Three corner frames carry the legs of a heavy motion platform. We need the front member of such a frame, lying on the floor.

- Datum: the middle of this member's centreline. At 404 mm to each side it meets the centreline of a side beam, 80 mm square, at an inside angle of 120°. The side beams are bolted elsewhere and only need to meet it neatly.
- A steel plate rests 80 mm above the floor and covers the inner 35 mm of the member's width. It is welded on.
- Two short bearers, 80 mm square, butt against the inner face 120 mm either side of the middle.
- With both legs of the corner at peak force, about 110 kN comes down on this member, half at each bearer.
- Indoor hall, painted frame, 36 a year.

Both the plate's height and the side beams ask for 80 mm, so I take the same 80 × 80 × 5 box section in S235. It is strong enough. If only the inner wall over a bearer's 80 mm width carried its 55 kN, the stress would be 55,000 / (80 × 5) = 138 MPa, and S235 yields at 235.

An inside angle of 120° asks for a 30° mitre at each end. The member is 808 mm long on its centreline, 762 mm on the inner side and 854 mm on the outer, and its ends match the side beams' cuts.

Two 18 mm vents go through the roof, 200 mm either side of the middle. They sit 16 mm outward of the centreline, which leaves 12 mm between their edges and the front of the plate, so neither plate nor weld covers them. Two saw cuts and two drilled holes finish it before it is welded and painted with its frame.

The model, in FreeCAD:

```python
"""End beam. X runs along the centreline from one end, so the brief's datum lies at half the length; +Y points inward, to the bearers, and +Z up."""

import math
import FreeCAD as App
import Part
from FreeCAD import Vector

SIDES = (-1, 1)


def rounded_bar(w, h, r, start, length):
    bar = Part.makeBox(length, w, h, Vector(start, -w / 2, -h / 2))
    corners = [e for e in bar.Edges if e.BoundBox.XLength > length / 2]
    return bar.makeFillet(r, corners)


def mitred(w, h, wall, r, length, angle):
    spare = 3 * max(w, h)
    outer = rounded_bar(w, h, r, -spare, length + 2 * spare)
    inner = rounded_bar(w - 2 * wall, h - 2 * wall, r - wall, -2 * spare, length + 4 * spare)
    run = w * math.tan(math.radians(angle))
    outline = Part.makePolygon([
        Vector(-run, -w, -h),
        Vector(length + run, -w, -h),
        Vector(length - run, w, -h),
        Vector(run, w, -h),
        Vector(-run, -w, -h),
    ])
    between_cuts = Part.Face(outline).extrude(Vector(0, 0, 2 * h))
    return outer.cut(inner).common(between_cuts)


BEAM_W, BEAM_H, BEAM_WALL, BEAM_R = 80, 80, 5, 8
OUTER_AT = 1770
END_AT = 2840
END_VENT_D, END_VENT_AT, END_VENT_HALF = 18, 2856, 200


def across(at, side):
    """Half the length of a line across a corner, at that radius, up to a line along the side."""
    return (side - at * math.cos(math.radians(60))) / math.sin(math.radians(60))


length = 2 * across(END_AT, OUTER_AT)
blank = mitred(BEAM_W, BEAM_H, BEAM_WALL, BEAM_R, length, 30)

END_VENTS = [
    Part.makeCylinder(
        END_VENT_D / 2,
        2 * BEAM_WALL,
        Vector(length / 2 + s * END_VENT_HALF, END_AT - END_VENT_AT, BEAM_H / 2 - 1.5 * BEAM_WALL),
    )
    for s in SIDES
]

result = blank.cut(END_VENTS).removeSplitter()
Part.show(result)
```
